- Job: carries a footplate from the inner end of an exoskeleton's ankle axle, and turns with it.
- Datum: the ankle axis.
- Axle end: a hexagon 17 mm across flats, milled 0.08 mm under size for play, and 7.5 mm long, ending at a 28 mm collar. A 25 mm washer is screwed to its tip.
- Footplate: 16 mm thick, its underside 85 mm below the axis. Its side edge has three M8 threads, 77 mm below the axis: one 24 mm ahead, two 5 and 34 mm behind.
- The footplate's middle is 40 mm inboard of that edge. The floor is 88 mm below the axis.
- Worst load: 1,000 N down at the ball of the foot, 130 mm ahead.
- One part for left and right. 600 a year.

A flat plate does this job, and turned over it fits the other leg. It is laser cut from 8 mm 7075-T6, drilled in a jig and broached for the hexagon, then tumbled and powder coated. The hexagon, and a 28 mm circle round it on both faces, are masked: powder would use up the 0.08 mm of play on the axle, and creep under the washer. The curing oven costs 7075-T6 some of its strength, which the stresses below leave room for.

The thickness follows from two needs. It stands 0.5 mm proud of the 7.5 mm hexagon, so the end washer clamps it against the collar. It also carries the offset load: 1,000 N acts 44 mm from the plate's middle, which bends it sideways by 44 N m. Just below the collar the plate is about 49 mm wide, giving 84 MPa. The 130 N m from the toe load adds 41 MPa in the plate's own plane. At 4 mm thick the sum would be about 420 MPa, too near yield.

The outline wraps a 21 mm radius round the axle and 9 mm radii round the outer screws. It widens downward to take all three. Its lowest edge is 86 mm below the axis, 2 mm clear of the floor.

The part in CadQuery (millimetres):

```python
"""Foot hanger, drawn flat as seen from the right. The origin is on the ankle axis; x runs to the rear, y up, and z through the plate's thickness."""

import math
import cadquery as cq

AXLE_HEX = 17
HANGER_T = 8
HANGER_R = 21
FOOT_DROP = 85
FOOT_T = 16
FOOT_SCREW_Y = (-24, 5, 34)


def polar(r, degrees):
    return r * math.cos(math.radians(degrees)), r * math.sin(math.radians(degrees))


def string_round(*circles):
    """The outline of a string round the circles (x, y, r), taken anticlockwise."""
    normals = [
        math.degrees(math.atan2(b[1] - a[1], b[0] - a[0]) - math.acos((a[2] - b[2]) / math.dist(a[:2], b[:2])))
        for a, b in zip(circles, circles[1:] + circles[:1])
    ]

    def spot(c, angle):
        x, y = polar(c[2], angle)
        return c[0] + x, c[1] + y

    outline = cq.Workplane("XY").moveTo(*spot(circles[0], normals[-1]))
    for k, c in enumerate(circles):
        arc = (normals[k] - normals[k - 1]) % 360
        outline = outline.threePointArc(spot(c, normals[k - 1] + arc / 2), spot(c, normals[k]))
        outline = outline.lineTo(*spot(circles[(k + 1) % len(circles)], normals[k]))
    return outline.close()


HANGER_HOLES = [(y, FOOT_T / 2 - FOOT_DROP) for y in FOOT_SCREW_Y]


def hanger_outline():
    return string_round((0, 0, HANGER_R), *((*at, FOOT_T / 2 + 1) for at in HANGER_HOLES[::2]))


hanger = (
    hanger_outline()
    .extrude(HANGER_T)
    .faces(">Z")
    .workplane(origin=(0, 0, 0))
    .polygon(6, 2 * AXLE_HEX / math.sqrt(3))
    .cutThruAll()
    .pushPoints(HANGER_HOLES)
    .hole(8.4)
)

result = hanger
```
